This part anchors a powered digit to the hand and is the gear that its hardened steel worm climbs. Datum in mm: pivot axis x, y to the back of the hand, z toward the fingertip.

- Pivot: 3 mm pin, in a fork 4.1 wide.
- Worm: single start, right-hand, normal module 0.7, 20° flanks, pitch diameter 8.1, thread 5.2 long, ratio 25:1. Its axis stays 12.85 from the pivot and travels from 20° to 110°, from +y toward +z.
- Block below: top at z -4.5; pocket 5.08 wide, y -0.88 to 5.8, 5 deep, corners R1.25. An M3 grub screw enters from -y at z -7.1, its tip reaching y 3.6.
- Contact springs: x ±5.4, y 2, 1.3 wide.
- Tendon pin: 2 mm, at y 4.41, z 3.45.
- The shut fork lands at y -4.3, z -2.6.

Peak torque 0.98 Nm, greased. 750 a year.

The worm is hardened steel, so the gear is phosphor bronze, which runs well against it. Gear, foot and tenon are milled as one piece, so no joint lies between the teeth and the hand.

At 0.98 Nm the teeth take 0.98 / 0.00878 = 112 N. They are 4 mm wide, which leaves 0.05 mm on each side in the fork. The gaps are throated to the worm, so it bears across that width. Nine gaps at 14.4° would cover 130°, the 90° stroke plus the worm's half length at each end, but the flat front at y -4.5 ends the rim at 118° and leaves the ninth gap open. With the worm at 110°, the teeth at 101° and 115° are whole and in mesh. The missing tooth at 130° would have its middle 2.9 mm along from the worm's, past the thread's end at 2.6 mm, so it is not needed. Between hub and rim the web is thinned to 3 mm.

The foot is 15.5 mm wide in front, and 13.2 mm on top, where the fork lands. Behind y 0.8 it narrows to 9 mm and clears the contact springs by 0.25 mm.

The tenon is 5 x 6.6 mm and 4.9 mm long. The grub screw stands in a 3.1 mm blind hole, so it presses the tenon against the pocket's back and also keeps it from pulling out.

The part in build123d (millimetres):

```python
"""Worm sector. One piece with its foot and tenon. The gaps are throated, so that the worm bears across the whole width."""

import math
from build123d import *

SLIP = 0.03
BLOCK_HALF = 7.75
BLOCK_FRONT = -4.5
BLOCK_TOP = -4.5
TENON_HALF = 2.5
TENON_FRONT = -0.8
TENON_BACK = 5.8
TENON_END = -9.4
TENON_CORNER = 1.25
GRUB_Z = -7.1
GRUB_TIP = 3.6
GRUB_SOCKET = 3.1
FOOT_STEP, FOOT_TOP, FOOT_HALF, FOOT_SHOULDER, FOOT_WAIST, FOOT_BACK = -3.6, -2.6, 6.6, 0.8, 4.5, 6.3
MODULE, TEETH, PRESSURE_ANGLE, WORM_PITCH_D, BACKLASH = 0.7, 25, 20, 8.1, 0.08
LEAD_ANGLE = math.degrees(math.asin(MODULE / WORM_PITCH_D))
WORM_LEAD = math.pi * MODULE / math.cos(math.radians(LEAD_ANGLE))
SECTOR_PITCH_R = TEETH * WORM_LEAD / (2 * math.pi)
SECTOR_R = SECTOR_PITCH_R + MODULE
SECTOR_WIDTH, SECTOR_WEB, SECTOR_RIM_R, SECTOR_HEEL, GAPS, ROOT_FILLET = 4, 3, 7.1, -0.8, 9, 0.42
TENDON_R = 5.6
TENDON_ANGLE = 38
SPOOL_D = 2
WORM_D = WORM_PITCH_D + 2 * MODULE
MOTOR_Y = 12.85
BOSS_R = 2.45
PIVOT_D = 3


def polar(r, degrees):
    return Vector(r * math.cos(math.radians(degrees)), r * math.sin(math.radians(degrees)))


def profile(plane, *corners):
    """A closed outline through corners (u, v), or (u, v, radius) where it is rounded."""
    with BuildSketch(plane, mode=Mode.PRIVATE) as sketch:
        turn = sum(a[0] * b[1] - a[1] * b[0] for a, b in zip(corners, corners[1:] + corners[:1]))
        Polygon(*[c[:2] for c in (corners if turn > 0 else corners[::-1])], align=None)
        for u, v, radius in (c for c in corners if len(c) == 3):
            fillet(sketch.vertices().sort_by_distance((u, v, 0))[0], radius)
    return sketch.sketch


def panel(plane, u0, u1, v0, v1, radius=0):
    """A rectangle, with round corners if they have a radius."""
    return profile(plane, *[(u, v, radius) if radius else (u, v) for u, v in ((u0, v0), (u1, v0), (u1, v1), (u0, v1))])


def level(z):
    return Plane.XY.offset(z)


def heights(low, high, steps=16):
    return [low + (high - low) * k / steps for k in range(steps + 1)]


def block(x0, x1, y0, y1, z0, z1, mode=Mode.ADD):
    with Locations(((x0 + x1) / 2, (y0 + y1) / 2, (z0 + z1) / 2)):
        Box(abs(x1 - x0), abs(y1 - y0), abs(z1 - z0), mode=mode)


def post(at, along, d, length, mode=Mode.ADD):
    with Locations(Plane(at, z_dir=along)):
        Cylinder(d / 2, length, align=(Align.CENTER, Align.CENTER, Align.MIN), mode=mode)


def hole(at, along, d, depth, mouth=0):
    """A hole from a point on a face; mouth is the diameter of its 90 degree lead-in or countersink."""
    post(at, along, d, depth, Mode.SUBTRACT)
    if mouth:
        with Locations(Plane(at, z_dir=along)):
            Cone(mouth / 2, d / 2, (mouth - d) / 2, align=(Align.CENTER, Align.CENTER, Align.MIN), mode=Mode.SUBTRACT)


X = Vector(1, 0, 0)
Y = Vector(0, 1, 0)
CUT, KEEP = Mode.SUBTRACT, Mode.INTERSECT


def tenon_outline(z, play=0):
    return panel(level(z), -TENON_HALF - play, TENON_HALF + play, TENON_FRONT - 2 * play, TENON_BACK, TENON_CORNER)


GAP_ANGLES, SPOOL_AT = [(k + 0.5) * 360 / TEETH for k in range(GAPS)], tuple(polar(TENDON_R, TENDON_ANGLE))[:2]


def gap_outline(x):
    """A gap's section at x, on the +y axis: both flanks from root to tip, and the root's middle. Each flank is the involute that rolls on the worm's thread in that plane."""
    r, turn, rise = math.hypot(WORM_PITCH_D / 2, x), math.atan2(x, WORM_PITCH_D / 2), WORM_LEAD / (2 * math.pi)
    slope, involute = math.tan(math.radians(PRESSURE_ANGLE)), lambda a: math.tan(a) - a
    half, root = (WORM_LEAD / 2 + BACKLASH) / 2 - (r - WORM_PITCH_D / 2) * slope, MOTOR_Y - math.sqrt((WORM_D / 2 + MODULE / 4) ** 2 - x ** 2)
    at = lambda radius, arc: polar(radius, math.degrees((rise * turn + arc) / SECTOR_PITCH_R))
    flanks = []
    for side in (-1, 1):
        pressure = math.atan(slope * math.cos(turn) + side * rise * math.sin(turn) / r)
        spread = lambda radius: SECTOR_PITCH_R * (involute(math.acos(SECTOR_PITCH_R * math.cos(pressure) / radius)) - involute(pressure))
        flanks.append([at(radius, side * (half + spread(radius))) for radius in heights(root + ROOT_FILLET, SECTOR_R + 0.1, 2)])
    return *flanks, at(root, 0)


def gap_section(x):
    low, high, root = gap_outline(x)
    return Plane.YZ.offset(x) * Face(Wire([Edge.make_three_point_arc(*low[::-1]), Edge.make_three_point_arc(low[0], root, high[0]), Edge.make_three_point_arc(*high), Edge.make_line(high[-1], low[-1])]))


half = SECTOR_WIDTH / 2
with BuildPart() as gap:
    loft([gap_section(x) for x in heights(-half - 0.02, half + 0.02, 4)])
with BuildPart() as piece:
    with BuildSketch(Plane.YZ):
        Circle(SECTOR_R)
        add(profile(Plane.XY, (BLOCK_FRONT, FOOT_TOP), (FOOT_BACK, FOOT_TOP), (FOOT_BACK, SECTOR_HEEL), (11, SECTOR_HEEL), (11, 11), (BLOCK_FRONT, 11)), mode=KEEP)
    extrude(amount=half, both=True)
    for x in (SECTOR_WEB / 2, -half):  # the web is thinner than teeth and hub
        with BuildSketch(Plane.YZ.offset(x)):
            Circle(SECTOR_RIM_R)
            Circle(BOSS_R, mode=CUT)
            Rectangle(2 * BOSS_R, SECTOR_RIM_R, align=(Align.CENTER, Align.MAX), mode=CUT)
        extrude(amount=half - SECTOR_WEB / 2, mode=CUT)
    for angle in GAP_ANGLES:
        add(Rot(angle, 0, 0) * gap.part, mode=CUT)
    wing = [(BLOCK_HALF, BLOCK_FRONT), (BLOCK_HALF, FOOT_SHOULDER), (FOOT_WAIST, FOOT_SHOULDER, 1.25), (FOOT_WAIST, FOOT_BACK)]  # the contact springs stand behind the shoulders
    extrude(profile(level(BLOCK_TOP), *wing, *[(-x, *rest) for x, *rest in wing[::-1]]), FOOT_TOP - BLOCK_TOP)
    for side in (-1, 1):
        block(side * FOOT_HALF, side * BLOCK_HALF, BLOCK_FRONT, FOOT_SHOULDER, FOOT_STEP, FOOT_TOP, CUT)
    extrude(tenon_outline(TENON_END), BLOCK_TOP - TENON_END)
    hole((0, TENON_FRONT, GRUB_Z), Y, GRUB_SOCKET, GRUB_TIP - TENON_FRONT)
    hole((-half, 0, 0), X, PIVOT_D + SLIP, SECTOR_WIDTH)
    hole((-half, *SPOOL_AT), X, SPOOL_D, SECTOR_WIDTH)

result = piece.part
```
